One piece is wanted for two jobs under a pool cleaning robot: axle of a belly roller (four places) and hinge pin of an inlet flap (four places). Each is held by one 2.9 mm thread-forming screw, square to the pin. Distances run from the screw's axis, along the pin.

- Roller: bore Ø4.4 in the middle, widening to Ø4.5 toward both ends, 7.6 wide, its middle at 13.5 mm, in a pocket 9.4 wide.
- The tray's slot for the pin is open downward, 4.4 wide, and ends at 28 mm. Its roof is 2 mm above the roller's axis.
- Round the screw the pocket is 11.2 × 9.6 mm, with its roof 1.7 mm above the axis.
- Flap: bore from 5.5 to 27.5 mm, tapering from Ø4.6 to Ø4.2. The screw boss ends 1.7 mm below the hinge axis.
- Worst load: 110 N upward on one roller, when the wet robot is set down on it.
- Always in chlorinated water; 240,000 a year.

Both places have a seat 1.7 mm from the pin's axis, one above it and one below. A tab 3.4 mm thick, centred on the axis, therefore fits either way up, and one mould serves all eight places.

The pin is Ø4 and 22 mm long. It ends 27 mm from the screw, short of both the slot's end and the flap's bore. The slot's roof carries it on both sides of the roller, so it only bridges 9.4 mm. The roller's bore is narrowest in the middle and bears there, so at 110 N the bending moment is up to 110 × 9.4 / 4 = 260 N mm, or 41 MPa. Glass-filled PP takes that and does not corrode.

The tab is 10 × 9 mm with a Ø3.4 hole for the screw. The mould parts along the pin's axis, so it needs no slides. A chamfered end helps the pin into roller and flap.

The model, in CadQuery:

```python
"""Axle pin. A pin with a screw tab: the axle of a belly roller, and, out of sight, the hinge of an inlet flap."""

import cadquery as cq

SMALL_CLEAR = 3.4
PIN_D = 4
PIN_L = 22
TAB_L = 10
TAB_W = 9
TAB_T = 3.4

tab = (
    cq.Workplane("XY")
    .placeSketch(cq.Sketch().rect(TAB_L, TAB_W).vertices().fillet(1))
    .extrude(TAB_T / 2, taper=2)
    .mirror("XY", union=True)
)

axle = (
    cq.Workplane("XY", origin=(-TAB_L / 2, 0, 0))
    .polyline([
        (0.5, 0),
        (0.5, TAB_T / 2 - 0.1),
        (-0.5, PIN_D / 2),
        (-(PIN_L - 0.6), PIN_D / 2),
        (-PIN_L, PIN_D / 2 - 0.6),
        (-PIN_L, 0),
    ])
    .close()
    .revolve(360, (0, 0, 0), (1, 0, 0))
)

screw_hole = cq.Workplane("XY").circle(SMALL_CLEAR / 2).extrude(TAB_T, both=True)

pin = tab.union(axle).cut(screw_hole)

result = pin
```
